- Housing of a robot joint drive, 12 N m peak; five a robot, 4,000 a year.
- Datum: back face z 0, output axis at x 0, y 0.
- Gearmotor on x 25.5: 28 across, front at z 40.4, 14 mm pilot, M2.5 screws at y ±11. It must float 0.2 mm until centred, and sticks out at the back.
- Output gear: 42 across, z 43.2 to 51.2; its pinion is on the motor's axis.
- Shaft: 10 across, in a rear bearing 8 x 16 x 5 with its middle at z 17.6, carrying 140 N. From a shoulder at z 40.9 forward it is 15 across. It carries a circlip, 21.5 across, at z 42.2 to 43.2, and a ring magnet, 11 across, at z 9.1 to 13.1. A hard push on the output must end on the case.
- Lid: on z 52.7, with a spigot 43.56 across that reaches back to z 51.7; M2.5 screws. Carrier: on z 0, M3 screws. Both at (37, ±13) and (-25.6, 0).
- Control board: front face at z 7, M2 screws at (-9.6, ±7). A 12 mm wide plug leaves beside it.
- Room: x -31 to 45, y ±26.

At 4,000 a year a die-casting tool pays, and aluminium leads the motor's heat away. Only the front face, the gear room's bore, the web's recesses round the shaft, the rear bearing's seat and the holes are machined, with about 0.4 mm left on the front face and the bore for it. The back face and the face that the motor sits on stay as cast.

A web splits the case. In front of it lies the gear room, bored to 43.6 so that the lid can centre in it; behind it are motor and board. The motor's pilot hole is 14.6 and its screws' holes are 2.9, which gives the 0.2 mm of float.

The rear bearing sits far from the web, so a tube reaches back to it. Ribs tie the tube to the wall and to the board's posts, so the 140 N do not bend it. The web is recessed round the shaft to z 40.65, and the shaft's shoulder lands there under a hard push.

Three columns along the outside take the lid's screws from the front and the carrier's from the back. Walls are 2 mm, with 0.6 degrees of draft outside. Two notches, 13 mm wide, let the plug out on either side.

The part in build123d (millimetres):

```python
"""Large servo case."""

import math
from types import SimpleNamespace as Sizes
from build123d import *

FAR = 1300  # past every piece
SEAT_FIT = 0.01
DRAFT = 0.7  # the tube and the board's posts, degrees
CLEAR = {2: 2.4, 2.5: 2.9, 2.9: 3.2, 3: 3.4, 3.5: 3.9, 4: 4.5, 5: 5.5, 6: 6.6}  # ISO 273 medium
PITCH = {2: 0.4, 2.5: 0.45, 3: 0.5, 4: 0.7, 5: 0.8, 6: 1}
LEAD_IN = 0.4
PINION_TEETH = 17
GEAR_TEETH = 68
LARGE = Sizes(name="Large", module=0.6, face=8, gearhead=(28, 32), can=(24, 16), pilot=14, motor_holes=11, spindle=5, journal=(8, 10, 5), boss=13.5, plate=3, length=62, wall=2,
              stem=10, rear=(8, 16, 5), rear_bearing="688", rear_sink=1.5, front=(15, 24, 5), bearing="6802", clip=Sizes(groove=14.3, lug=3.6, back=2.2, gap=3.3, hole=1.7, edge=1.2),
              horn=28, horn_t=4, horn_holes=10.5, spigot=12, screw=3, small=2.5, columns=[(37, 13), (37, -13), (-25.6, 0)], column=2.8, extra=(6.5, 9),
              screws=("M2.5x6", "M2.5x8"), torque=(8, 12))
MEDIUM = Sizes(name="Medium", module=0.4, face=6.5, gearhead=(22, 28), can=(20, 16), pilot=10, motor_holes=8.5, spindle=4, journal=(6, 8, 5), boss=11.5, plate=2.5, length=61, wall=1.7,
               stem=8, rear=(8, 9, 6), rear_bearing=None, rear_sink=0, front=(10, 19, 5), bearing="6800", clip=Sizes(groove=9.6, lug=3.3, back=1.8, gap=2.4, hole=1.5, edge=0.8),
               horn=22, horn_t=3.5, horn_holes=8.3, spigot=8, screw=2.5, small=2, columns=[(s * 11.8, t * 13.6) for s in (1, -1) for t in (1, -1)], column=2.4, extra=(5.5, 7.5),
               screws=("M2x6", "M2x6"), torque=(3, 5))
WEB_T = 2
CLIP_GROOVE = 1.1
MOTOR_FLOAT = 0.3
for size in (LARGE, MEDIUM):
    size.centres = size.module * (PINION_TEETH + GEAR_TEETH) / 2
    size.pocket = size.module * (GEAR_TEETH + 2) / 2 + 0.8
    size.bay = size.gearhead[0] / 2 + MOTOR_FLOAT
    size.nose_z = size.length - size.horn_t - 0.5
    size.seat_z = size.nose_z - size.front[2] - 0.8
    size.gear_z = size.seat_z - 0.5 - size.face
    size.floor_z = size.gear_z - 0.4
    size.web_z = size.floor_z - WEB_T
    size.foot_z = size.gear_z - CLIP_GROOVE - size.clip.edge
    size.case_z = size.seat_z + 1
    size.cover_z = size.case_z + size.plate
    size.rear_seat = size.rear[1] - (SEAT_FIT if size.rear_bearing else 0), size.rear_sink + size.rear[2]  # across, deep
    size.pinion_l = size.nose_z - 0.2 - size.gear_z
    size.cover_taps, size.back_taps = 2.5 * size.small, 2.8 * size.screw
    size.tail = size.can[0] + 2 * MOTOR_FLOAT  # the hole in a bracket, for the motor's end
    size.motor_screws = [(size.centres, s * size.motor_holes) for s in (1, -1)]
BOARD_Z = 6
BOARD_T = 1
BOARD_HOLES = [(-9.6, 7), (-9.6, -7)]
PLUG_NOTCH = 13
MAGNET = (7, 11, 4)
MAGNET_Z = 9.1
TUBE_Z, TUBE_WALL, TUBE_RIBS = MAGNET_Z + MAGNET[2] + 0.5, 1.8, (72, -72, 144, -144)  # the tube holds a second ball bearing (large) or a bush (medium) 37 behind the first
REAR_SHOULDER = 1
END_GAP = 0.25  # between the shaft's shoulder and the floor that stops it
STOCK = 0.4
HERE = Location()
FRONT = Plane.XZ.location  # local x, y are x, z; local z runs toward -y


def at(origin, z=(0, 0, 1), x=None):
    return Plane(origin, x_dir=x, z_dir=z).location


def tan(degrees):
    return math.tan(math.radians(degrees))


def polar(r, degrees):
    return r * math.cos(math.radians(degrees)), r * math.sin(math.radians(degrees))


def figure(*run, r=0):
    """A flat outline: a point is reached by a line, a list of two by an arc, a longer list by a smooth curve. r rounds the corners."""
    with BuildSketch() as sketch:
        with BuildLine():
            here = run[0]
            for step in (*run[1:], run[0]):
                if isinstance(step, list):
                    (ThreePointArc if len(step) == 2 else Spline)(here, *step)
                elif math.dist(here, step) > 1e-6:
                    Line(here, step)
                here = step[-1] if isinstance(step, list) else step
        make_face()
        if r:
            fillet(sketch.vertices(), r)
    face = sketch.face()
    return face if face.normal_at().Z > 0 else -face


def oblong(w, h, r=0):
    """A rectangle with round corners; r = h / 2 gives round ends."""
    with BuildSketch() as sketch:
        if r == h / 2:
            SlotOverall(w, h)
        elif r:
            RectangleRounded(w, h, r)
        else:
            Rectangle(w, h)
    return sketch.face()


def slab(face, low, high, place=HERE):
    return place * Solid.extrude(Pos(0, 0, low) * face, (0, 0, high - low))


def block(x, y, z, place=HERE):
    (x0, x1), (y0, y1), (z0, z1) = sorted(x), sorted(y), sorted(z)
    return place * Solid.make_box(x1 - x0, y1 - y0, z1 - z0, Plane((x0, y0, z0)))


def above(low, place=HERE):
    return block((-FAR, FAR), (-FAR, FAR), (low, low + 2 * FAR), place)


def rod(place, d, low, high, lean=0):
    """A round bar, d across at its low end; lean widens it upward."""
    foot = Plane((0, 0, low))
    return place * (Solid.make_cone(d / 2, d / 2 + (high - low) * tan(lean), high - low, foot) if lean else Solid.make_cylinder(d / 2, high - low, foot))


def spun(*run, place=HERE):
    """A body of revolution through points (radius, height)."""
    return place * Solid.revolve(FRONT * figure(*run), 360, Axis.Z)


def cut(*tools):
    add(list(tools), mode=Mode.SUBTRACT)


def drill(d, points, place=HERE, low=-FAR, high=FAR):
    cut(*(rod(place * Pos(*p), d, low, high) for p in points))


def tap(d, points, place, deep):
    """Blind threads that go down from the place's plane, drilled three pitches further."""
    drill(d, points, place, -deep, 1)
    drill(d - PITCH[d], points, place, -deep - 3 * PITCH[d], 0)


def seat_bore(place, d, deep, lead=LEAD_IN):
    """A seat that goes down from the place's plane, with a chamfer at its mouth."""
    return spun((0, -deep), (d / 2, -deep), (d / 2, -lead), (d / 2 + lead, 0), (0, 0), place=place)


def rib(start, end, thick, tip, root):
    """A moulded or cast rib from start to end, which is thick at its tip and drafted toward its root."""
    grow, along = abs(root - tip) * tan(0.5), Vector(*end) - Vector(*start)
    side = figure((-thick / 2, tip), (thick / 2, tip), (thick / 2 + grow, root), (-thick / 2 - grow, root))
    return slab(side, 0, along.length, at((*start, 0), along, Vector(0, 0, 1).cross(along)))


def servo_rounds(servo):
    """Gear drum, motor drum and screw columns: centre, and radius at the case's front face."""
    return [((0, 0), servo.pocket + servo.wall), ((servo.centres, 0), servo.bay + servo.wall), *((c, servo.column) for c in servo.columns)]


def servo_outside(servo, low, high):
    """Drafted toward the horn."""
    cones = [rod(Pos(*c) * Rot(180, 0, 0), 2 * (r + (servo.case_z - high) * tan(0.6)), -high, -low, 0.6) for c, r in servo_rounds(servo)]
    return cones[0].fuse(*cones[1:])


def bearing_tube(servo):
    """It stands on the web, and ribs tie it to the wall and to the board's posts."""
    web = servo.web_z + 1
    ribs = [rib((0, 0), polar(servo.pocket + 1, a), 1.3, TUBE_Z + 0.5, web) for a in TUBE_RIBS]
    if servo.rear_bearing:  # the wide tube stands so near the posts that it is joined to them
        ribs += [rib((0.7 * p[0], 0.7 * p[1]), p, 3.8, TUBE_Z + 0.3, web) for p in BOARD_HOLES]
    else:
        ribs.append(rod(HERE, servo.front[0] + 4.5, web - 4, web, 5))
    return rod(HERE, servo.rear[1] + 2 * TUBE_WALL, TUBE_Z, web, DRAFT).fuse(*ribs)


def servo_rooms(servo):
    """As cast: the room for motor and board behind the web, the one for the gears before it, and the hole through the tube."""
    back, rounds = Rot(180, 0, 0), [((0, 0), servo.pocket), ((servo.centres, 0), servo.bay)]
    drum, bay = (rod(Pos(*c) * back, 2 * r, STOCK - servo.web_z, 1, 0.55) for c, r in rounds)
    posts = [rod(Pos(*p), 4.2, BOARD_Z + BOARD_T, servo.web_z + 1, DRAFT) for p in BOARD_HOLES]
    if servo is MEDIUM:  # its posts stand so near the wall that they are joined to it
        posts += [rib(p, (1.3 * p[0], 1.3 * p[1]), 3.8, BOARD_Z + BOARD_T + 0.5, servo.web_z + 1) for p in BOARD_HOLES]
    gears = [rod(Pos(*c), 2 * r - 0.3 - 2 * STOCK * (c == (0, 0)), servo.floor_z, servo.case_z + 1, 1) for c, r in rounds]
    hole = rod(back, servo.stem - 1.2, -servo.floor_z - 0.1, 1 - TUBE_Z, 1)
    if servo.rear_bearing:
        hole += rod(HERE, servo.rear[1] - REAR_SHOULDER, TUBE_Z - 1, servo.web_z - 3, -2)
    return drum.cut(bearing_tube(servo), *posts).fuse(bay), gears[0].fuse(gears[1]), hole


def cable_notches():
    return Solid.make_loft([Pos(0, 0, z) * oblong(w, 80).outer_wire() for z, w in ((-1, PLUG_NOTCH + 0.5), (BOARD_Z + 4, PLUG_NOTCH))], ruled=True)


def case_casting(servo):
    with BuildPart() as casting:
        add(servo_outside(servo, 0, servo.case_z + STOCK))
        cut(*servo_rooms(servo), cable_notches())
    return casting.part


def clip_room(servo):
    """The recess in the web in which the circlip turns: diameter and floor."""
    return servo.clip.groove + 2 * servo.clip.lug + 1, servo.gear_z - CLIP_GROOVE - 0.2


servo = LARGE

with BuildPart() as case:
    add(case_casting(servo))
    cut(above(servo.case_z), seat_bore(Pos(0, 0, servo.case_z), 2 * servo.pocket, servo.case_z - servo.floor_z, 0.3))
    drill(clip_room(servo)[0], [(0, 0)], low=clip_room(servo)[1])
    drill(servo.front[0] + 0.6, [(0, 0)], low=servo.foot_z - END_GAP)  # a hard push on the horn ends on this floor
    drill(servo.stem + 0.3, [(0, 0)])
    cut(seat_bore(Pos(0, 0, TUBE_Z) * Rot(180, 0, 0), *servo.rear_seat, 0.3))
    drill(servo.pilot + 2 * MOTOR_FLOAT, [(servo.centres, 0)])
    drill(CLEAR[servo.small], servo.motor_screws, low=servo.web_z - 1, high=servo.floor_z + 1)
    tap(servo.small, servo.columns, Pos(0, 0, servo.case_z), servo.cover_taps)
    tap(servo.screw, servo.columns, Rot(180, 0, 0), servo.back_taps)
    tap(2, BOARD_HOLES, Pos(0, 0, BOARD_Z + BOARD_T) * Rot(180, 0, 0), 4.5)

result = case.part
```
